A drone's front left rotor pod is held off the floor by a leg that folds up for the pocket. Measure from the pivot, which is level: x outward, y back, z up.

- The floor is at z -19.3, and the pod's flat underside at z 4.9 serves as the stop.
- The pod's lug lies behind the leg, from y 0.1 to 3.0, with a 4.2 mm bore and behind it a seat for a 6 x 0.5 mm washer.
- A 1.7 x 5.5 mm tapping screw enters through the washer.
- A rubber ring, 4 mm bore and 1.5 mm cord, goes between leg and lug. Squeezed by a fifth, it holds the leg at any angle, with about 50 mN·m.
- The foot leans inward, and the leg folds inward until it lies level.
- Landing puts up to 6 N upward on the foot.
- 200,000 a year.

Landing pushes an inward-leaning foot toward folding, and only the ring's friction resists. That limits the lean. At 14° the foot's middle lies 4.8 mm inboard, so 6 N makes 29 mN·m against 50. It also leaves 76° of folding to bring the leg level.

The leg is a flat ABS moulding, 4 mm deep, 9.4 mm wide at the top and 8.2 at the foot. Its top has one square corner, which meets the pod's underside and stops the leg when down, and one well-rounded corner, which lets it turn the other way.

A trunnion, 4 mm across and 3 mm long, is moulded on the back. The washer clamps on its end, so the screw's tightness does not alter the friction. The ring sits in a groove 1.1 mm deep. With the 0.1 mm gap to the lug, this squeezes the 1.5 mm cord to 1.2. Two pockets in the back keep the shank's walls near 1 mm. The head has none: under the ring it is 2.9 mm thick, so it sets the cooling time and may show a sink mark in front.

The part in build123d (millimetres):

```python
"""Left leg."""

import math
from functools import cache
from types import SimpleNamespace as Sizes
from build123d import *

WALL = 1.0
LARGE = Sizes(d=1.7, pilot=1.35, clear=1.9, head=3.2, sunk=3.5)
FRONT_DECK = 26
FRONT = Sizes(
    name="Front", pod=(87, -57), base=24.2, heading=-26.5, hinge=(22.5, -21.5), deck=FRONT_DECK, fold=112,
    plan=[(-3, -5, 0), (-3, 5, 0), (-54, 5.5, 0), (-64, 5.6, 6), (-69, 7.5, 2.5), (-73, 7.7, 0), (-75.5, -1.3, 0), (-66.5, -5.5, 2)],
    top=(11.3, 12.9), roll=7, root=((-59.5, -5.5), (-54, 5.5)), ramp=(-56, -59), slit=241, splay=0)
LEG = Sizes(at=(3.7, 1.6, -4.9), turn=18, lean=14, top=9.4, foot=8.2, deep=4, fold=76)
LEG_PIN = Sizes(d=4, long=3, eye=8, cord=1.5, groove=7.5, sunk=1.1, washer=6, washer_t=0.5)  # its friction ring is squeezed by a fifth


def slope(degrees):
    return math.tan(math.radians(degrees))


def oblong(x0, x1, y0, y1, r=0):
    return [(x0, y0, r), (x1, y0, r), (x1, y1, r), (x0, y1, r)]


def outline(corners, z=0, inset=0):
    """The wire through anticlockwise corners (x, y, radius), moved inward by inset."""
    spots, runs = [Vector(x, y, z) for x, y, _ in corners], []
    for k, (spot, (_, _, radius)) in enumerate(zip(spots, corners)):
        come, go = (spot - spots[k - 1]).normalized(), (spots[(k + 1) % len(spots)] - spot).normalized()
        inward = Vector(0, 0, 1).cross(come + go) / (1 + come.dot(go))
        spot, turn = spot + inward * inset, math.atan2(come.cross(go).Z, come.dot(go))
        if radius:
            radius = max(radius - math.copysign(1, turn) * inset, 0.2)
            leg, rise = radius * math.tan(abs(turn) / 2), radius * (1 / math.cos(turn / 2) - 1)
            runs.append((spot - come * leg, spot + (go - come).normalized() * rise, spot + go * leg))
        else:
            runs.append((spot,))
    edges = []
    for run, following in zip(runs, runs[1:] + runs[:1]):
        edges += [Edge.make_three_point_arc(*run)] if len(run) == 3 else []
        edges.append(Edge.make_line(run[-1], following[0]))
    return Wire(edges)


def prism(corners, z0, z1, draft=0, inset=0, at=None):
    """A plan drawn from z0 to z1, true to size at height at, and narrower upward by draft."""
    at = z0 if at is None else at
    if not draft:
        return Solid.extrude(Face(outline(corners, z0, inset)), (0, 0, z1 - z0))
    return Solid.make_loft([outline(corners, z, inset + (z - at) * slope(draft)) for z in (z0, z1)], ruled=True)


def peg(d, z0, z1, at=(0, 0), draft=0):
    """A round boss or core pin, d across at z0, narrowing toward z1 by draft."""
    plane, long = Plane((at[0], at[1], z0), x_dir=(1, 0, 0), z_dir=(0, 0, z1 - z0)), abs(z1 - z0)
    return Solid.make_cone(d / 2, d / 2 - long * slope(draft), long, plane) if draft else Solid.make_cylinder(d / 2, long, plane)


def blended(points):
    """The face within points (u, v), or (u, v, radius) at a rounded corner."""
    return Face(outline([(*point, 0)[:3] for point in points]))


def turned(profile):
    """A profile of (radius, z) revolved about z."""
    return Solid.revolve(Plane.XZ * blended(profile), 360, Axis.Z)


def pair(solid):
    return [solid, solid.mirror(Plane.YZ)]


def pilot(screw, mouth, floor, at=(0, 0), draft=0):
    """A pilot hole with a lead-in. One that cores a long boss has draft, and is true to size 2 mm in."""
    way = math.copysign(1, floor - mouth)
    r, end = (screw.pilot / 2 + (2 - depth) * slope(draft) for depth in (0, abs(floor - mouth)))
    return Pos(*at[:2]) * turned([(0, mouth - way), (r + 0.2, mouth - way), (r + 0.2, mouth), (r, mouth + way * 0.2), (end, floor), (0, floor)])


def to_front(solid):
    """A solid drawn with its plan as the front view (x, z) and its z running toward the nose."""
    return Plane.XZ * solid


def leg_shape():
    """The left leg seen from the nose, about its pivot. The square corner of its top is the stop."""
    r, drop, lean = LEG.top / 2, FRONT.base + LEG.at[2], math.radians(LEG.lean)
    half, foot_x, top = LEG.foot / 2 / math.cos(lean), -drop * math.tan(lean), -LEG.at[2]
    side = r / math.cos(lean)
    return [(foot_x - half, -drop, 1.2), (foot_x + half, -drop, 1.2), (side + top * math.tan(lean), top, 1.1), (-side + top * math.tan(lean), top, r + 0.1)]


@cache
def left_leg():
    """Built about its pivot, its back on y = 0."""
    r, end = LEG_PIN.d / 2, -LEG_PIN.long
    with BuildPart() as leg:
        add(to_front(prism(leg_shape(), 0, LEG.deep, 1)))
        fillet(leg.faces().sort_by(Axis.Y)[0].edges(), 0.9)
        # Two pockets in the back, the friction ring's groove, and a trunnion whose end seats the washer
        add([to_front(Rot(0, 0, -LEG.lean) * copy) for copy in pair(prism(oblong(0.5, 3.15, -18, -4.8, 0.5), 0, LEG.deep - WALL, 1))], mode=Mode.SUBTRACT)
        add(to_front(peg(LEG_PIN.groove, 0, LEG_PIN.sunk)), mode=Mode.SUBTRACT)
        add(to_front(turned([(0, 2), (0, end), (r - 0.3, end), (r, end + 0.3), (r, 2)])))
        add(to_front(pilot(LARGE, end, 2.8)), mode=Mode.SUBTRACT)
    return leg.part


part = left_leg()
side = 1

with BuildPart() as piece:
    add(part)
    if side < 0:
        mirror(about=Plane.XZ, mode=Mode.REPLACE)

result = piece.part
```
